It joins a gearmotor to a rover's rear wheel and carries the wheel's load into one bearing. Positions run outward from the bearing's inboard face (mm).

- Bearing: bore 17, width 10, inner ring turning with this piece.
- Motor shaft: 8 diameter, flat 3 from the axis. The flat starts at 1.5 and the shaft ends at 16.5. It may carry torque only. The gearbox pilot ends at -1.6.
- Wheel hub: bore 12, from 15.9 to 41.9. Two M4 screws, 90 degrees apart, press inward at 21.9.
- On assembly, everything beyond 11.6 passes a slot 19 wide.
- Knock: 162 N at up to 72.7, which is the wheel's outermost contact point. Torque: 2.5 N m at peak, both ways.
- Dry use, some dust.

The yearly need is 200.

C45 steel, turned, with the bearing journal ground to 17 m5 for a press fit. A 19.4 mm collar stops the ring on the inside, and a groove for a 17 mm circlip holds it on the outside. Zinc plating keeps rust off all but the journal, which is masked: 5 µm a side would add 10 µm to its diameter, and m5 allows a band of only 8 µm.

The motor shaft must not feel the wheel, so it floats in a D-shaped socket, 8.06 mm across and 18.2 mm deep. The socket's mouth is opened to 10 mm over the part of the shaft without a flat. Two round reliefs let the cutter run out past the corners of the D.

Outboard, a 16.9 mm land clears the slot and ends in a shoulder for the hub. The 11.97 mm stub is weakest there, since the socket reaches 1.3 mm into it: 162 x 57 = 9.2 N m on about 120 mm³ gives 77 MPa. The hub's screws bear in two milled seats, 1 mm deep, so torque doesn't rest on friction alone.

The model, in build123d:

```python
"""Rear axle. z = 0 is the collar's inboard face, 1 mm inboard of the bearing's, and z runs outward; names in _X count from the rover's middle."""

from build123d import *

PLATE_T = 2.28
CHAMFER = 0.5
SIDES = (1, -1)
UP, DOWN = (0, 0, 1), (0, 0, -1)
BASE, SUNK = (Align.CENTER, Align.CENTER, Align.MIN), (Align.CENTER, Align.CENTER, Align.MAX)
BODY_W = 192
HALF_W = BODY_W / 2
RACE_W = 10
LIP_T = 1.6
WALL_X = HALF_W - PLATE_T
RACE_X = WALL_X - LIP_T - RACE_W
REAR_HUB_X = 98
COLLAR_D, COLLAR_T, JOURNAL_D, LAND_D = 19.4, 1, 17.01, 16.9  # the journal is ground to m5
GROOVE_D = 16.2
CLIP_GROOVE = 1.1
SOCKET_D, SOCKET_FLAT, SOCKET_L, MOUTH_D, MOUTH_L, RELIEF_R, RELIEF_Y = 8.06, 3.03, 18.2, 10, 3.2, 2, 2.7
REAR_BORE = 12
REAR_STUB_L = 23
STUB_PLAY = 0.03
SEAT_W = 6
SEAT_DEEP = 1
AXLE_X = RACE_X - COLLAR_T
SET_ANGLES = (-30, -120)
REAR_SET_Z = 6


def stand(x, y, z, axis=UP, across=None):
    """The place at x, y, z whose z runs along axis."""
    return Location(Plane((x, y, z), x_dir=across, z_dir=axis))


def half_section(*outline):
    """Half section (radius, z) of a round piece."""
    with BuildSketch(Plane.XZ) as section:
        Polygon(*outline, align=None)
    return section.sketch


def drill(places, diameter, depth):
    """Flat-bottomed holes, sunk along -z of each place."""
    with Locations(*places):
        Cylinder(diameter / 2, depth, align=SUNK, mode=Mode.SUBTRACT)


def radial(angle, radius, z):
    return Rot(0, 0, angle) * stand(radius, 0, z, (1, 0, 0))


def step(diameter, z, way):
    """A chamfered corner of a turned outline, whose diameter lies toward way along z."""
    return [(diameter / 2 - CHAMFER, z), (diameter / 2, z + way * CHAMFER)]


def stub(bore, hub_x, length):
    return [*step(bore - STUB_PLAY, hub_x + length - AXLE_X, -1), ((bore - STUB_PLAY) / 2, hub_x - AXLE_X)]


def journal(shoulder_x, diameter=JOURNAL_D):
    clip = COLLAR_T + RACE_W
    return [*step(LAND_D, shoulder_x - AXLE_X, -1), (LAND_D / 2, clip + CLIP_GROOVE), (diameter / 2, clip), (diameter / 2, COLLAR_T), (COLLAR_D / 2, COLLAR_T)]


def hub_seats(bore, x):
    """The middles of the two seats that a hub's screws bear on."""
    return [radial(angle, bore / 2 - SEAT_DEEP, x) for angle in SET_ANGLES]


REAR_STUB = stub(REAR_BORE, REAR_HUB_X, REAR_STUB_L)
REAR_SEATS = hub_seats(REAR_BORE, REAR_HUB_X + REAR_SET_Z)
RELIEFS = [(SOCKET_FLAT - RELIEF_R, side * RELIEF_Y) for side in SIDES]


def axle(outline, seats):
    with BuildPart() as shaft:
        revolve(half_section((0, outline[0][1]), *outline, (COLLAR_D / 2, 0), (0, 0)), Axis.Z)
        with BuildSketch(Plane.XY.offset(COLLAR_T + RACE_W)):
            Circle(COLLAR_D / 2)
            Circle(GROOVE_D / 2, mode=Mode.SUBTRACT)
        extrude(amount=CLIP_GROOVE, mode=Mode.SUBTRACT)
        with BuildSketch():
            Circle(SOCKET_D / 2)
            with Locations((SOCKET_FLAT, 0)):
                Rectangle(SOCKET_D, SOCKET_D, align=(Align.MIN, Align.CENTER), mode=Mode.SUBTRACT)
            with Locations(*RELIEFS):  # the cutter runs out past the corners
                Circle(RELIEF_R)
        extrude(amount=SOCKET_L, mode=Mode.SUBTRACT)
        drill([stand(0, 0, 0, DOWN)], MOUTH_D, MOUTH_L)
        with Locations(*(Pos(0, 0, -AXLE_X) * seat for seat in seats)):
            Box(SEAT_W, REAR_BORE, SEAT_DEEP, align=BASE, mode=Mode.SUBTRACT)
    return shaft.part


with BuildPart() as shaft:
    add(axle(REAR_STUB + journal(REAR_HUB_X), REAR_SEATS))

result = shaft.part
```
